This block holds the driven end of a linear actuator's ball screw; x is from its axis, y from the block's outer face, z from the machine's surface. It stands on ledges at z 11 between walls at x ±34.5, held from below by M5 at x ±30, y -6 and -18 and 4 mm dowels at x ±25, y -12, and carries at z 52 two bearings 28 x 8 mm, a seal 24 x 5 mm outside them and, inside, a retainer with four M4 at ±13.2 mm from the axis. A motor plate joins the outer face (M5 at x ±28, z 33 and 55; dowels at x ±28, z 44), side covers meet x ±39.5 above z 62.5 (M3 at y -12, z 65.4) and from z 69 close in to a slot 49 mm wide, and a strip at z 72.7 ends on a 3 mm shelf (M3 at x ±17, y -6); thrust is 1,036 N both ways, 2.9 kN outward in a crash, for 2,000 a year.

The screw must run true to the rail, so the bearing bore, the seal bore and the foot are milled in one set-up from 6061-T6 bar. The bearing bore is H7, placed within 0.03 mm of the foot and its dowel hole.

The block is 24 mm long. The 28 mm bore is 18 mm deep: 16 for the bearings and 2 for the retainer's spigot. The remaining 6 mm, bored 24, takes the seal and forms the shoulder. In a crash that shoulder carries 2,900 N / 163 mm² = 18 MPa.

The same force acts 41 mm above the foot. Tipping about the outer edge, it puts about 3 kN on each of the two inner M5 screws, which 10.5 mm of engaged thread can hold.

One foot dowel meets a round hole and the other a slot, so their spacing cannot bind. The foot is 68.2 mm wide, 0.4 mm clear of each wall, and ears above z 62.5 reach out to the covers.

The part in CadQuery (millimetres):

```python
"""Bearing block. Here y = 0 is the block's middle, so its outer face lies at y = 12; z is from the machine's surface."""

import cadquery as cq

BODY_W = 85
BODY_H = 73
AXIS_Z = 52  # height of the ball screw
PITCH = {2: 0.4, 3: 0.5, 4: 0.7, 5: 0.8, 6: 1}
M3_SHORT = 6
M3_DEEP = 7
M4_LONG = 9.5
M5_SHORT = 12
M5_DEEP = 13
DOWEL_D = 4
DOWEL_DEEP = 9
REAM_STOCK = 0.2
DOWEL_TIGHT, DOWEL_SLOT_L = 3.98, 5  # each pair is pressed into one piece and meets an H7 hole and a slot in the other
LEAD_IN = 0.5
LEDGE_Z = 11
WALL_X = 34.5
TONGUE_X = 39.5
LIP_Z = 69
RIB_Z = (50.2, 62.3)
LAND_Z = BODY_H - 0.3  # the strip lies here
TAB_W = 47
CLAMP_X = 17
SHELF_T = 3
SHELF_SEAT = 12
SHELF_Z, SHELF_SCREWS = LAND_Z - SHELF_T, [(x, -SHELF_SEAT / 2) for x in (-CLAMP_X, CLAMP_X)]
FIXED_D = 28
SEAL_OD = 24
BLOCK_L = 24
BLOCK_PLAY = 0.4
BLOCK_FOOT_SCREWS = [(x, y) for x in (-30, 30) for y in (-6, 6)]
BLOCK_FOOT_DOWELS = [(25, 0), (-25, 0)]
BLOCK_FACE_SCREWS = [(x, z) for x in (-28, 28) for z in (33, 55)]
BLOCK_FACE_DOWELS = [(28, 44), (-28, 44)]
BLOCK_SIDE_Z = 65.4
FIXED_DEEP = 18
RETAINER_HOLES = [(x, z) for x in (-13.2, 13.2) for z in (-13.2, 13.2)]
DOWN = (0, 0, -1)
RIGHT = (1, 0, 0)
LEFT = (-1, 0, 0)
DRIVE = (0, 1, 0)
FAR = (0, -1, 0)


def facing(at, x_dir, out):
    """A workplane on a face whose normal is out."""
    return cq.Workplane(cq.Plane(origin=at, xDir=x_dir, normal=out))


def mirrored(half):
    """The left half of an outline, from its right half."""
    return [(-u, v) for u, v in reversed(half)]


def tapped(body, face, places, size, deep):
    """Blind tapped holes, drilled three pitches deeper than the thread."""
    return (
        body.copyWorkplane(face)
        .pushPoints(places)
        .hole(size, deep)
        .pushPoints(places)
        .hole(size - PITCH[size], deep + 3 * PITCH[size])
    )


def reamed(body, face, places, d, deep):
    """Blind dowel holes, drilled a little smaller and deeper."""
    return (
        body.copyWorkplane(face)
        .pushPoints(places)
        .hole(d, deep)
        .pushPoints(places)
        .hole(round(d) - REAM_STOCK, deep + 1)
    )


def bored(body, face, place, d, deep):
    """A seat with its lead-in chamfer."""
    return body.copyWorkplane(face).pushPoints([place]).cskHole(d, d + 2 * LEAD_IN, 90, deep)


def block_corners():
    """The block's section: an ear for each side cover, and a tongue that closes the slot between the covers and carries the strip."""
    foot, tongue = WALL_X - BLOCK_PLAY, TAB_W / 2 + 0.3
    step, shoulder = RIB_Z[1] + 0.2, LIP_Z - 0.7
    half = [(foot, LEDGE_Z), (foot, step), (TONGUE_X, step), (TONGUE_X, shoulder), (tongue, shoulder), (tongue, LAND_Z)]
    return half + mirrored(half)


def inner_corner(edge):
    """Whether an edge along y lies in a corner beside an ear."""
    at = edge.Center()
    return abs(at.x) < TONGUE_X - 1 and LEDGE_Z + 1 < at.z < LAND_Z - 1


def end_block():
    """The block with the holes in its foot and ears; the outer face looks to +y."""
    block = (
        cq.Workplane("XZ")
        .polyline(block_corners())
        .close()
        .extrude(BLOCK_L / 2, both=True)
        .edges("|Y")
        .filter(inner_corner)
        .fillet(3.2)
        .edges("|Y")
        .edges("<X or >X")
        .fillet(1)
    )
    under = facing((0, 0, LEDGE_Z), RIGHT, DOWN)
    block = tapped(block, under, BLOCK_FOOT_SCREWS, 5, M5_SHORT)
    block = reamed(block, under, BLOCK_FOOT_DOWELS[:1], DOWEL_D, DOWEL_DEEP)
    block = (
        block.copyWorkplane(under)
        .pushPoints(BLOCK_FOOT_DOWELS[1:])
        .slot2D(DOWEL_SLOT_L, DOWEL_D)
        .cutBlind(-DOWEL_DEEP)
    )
    for side in (1, -1):
        ear = facing((side * TONGUE_X, 0, BLOCK_SIDE_Z), DRIVE, (side, 0, 0))
        block = tapped(block, ear, [(0, 0)], 3, M3_DEEP)
    return block


inner = facing((0, -BLOCK_L / 2, 0), RIGHT, FAR)
outer = facing((0, BLOCK_L / 2, 0), LEFT, DRIVE)
shelf = cq.Workplane("XY", origin=(0, BLOCK_L / 2, SHELF_Z))

block = end_block()
block = bored(block, inner, (0, AXIS_Z), FIXED_D, FIXED_DEEP)
block = bored(block, outer, (0, AXIS_Z), SEAL_OD, BLOCK_L)
block = tapped(block, inner, [(x, AXIS_Z + z) for x, z in RETAINER_HOLES], 4, M4_LONG)
block = tapped(block, outer, BLOCK_FACE_SCREWS, 5, M5_DEEP)
block = reamed(block, outer, BLOCK_FACE_DOWELS, DOWEL_TIGHT, DOWEL_DEEP)
block = block.cut(shelf.box(BODY_W, 2 * SHELF_SEAT, SHELF_T, centered=(True, True, False)))  # seat of the clamp shelf
block = tapped(block, shelf, SHELF_SCREWS, 3, M3_SHORT)

result = block
```
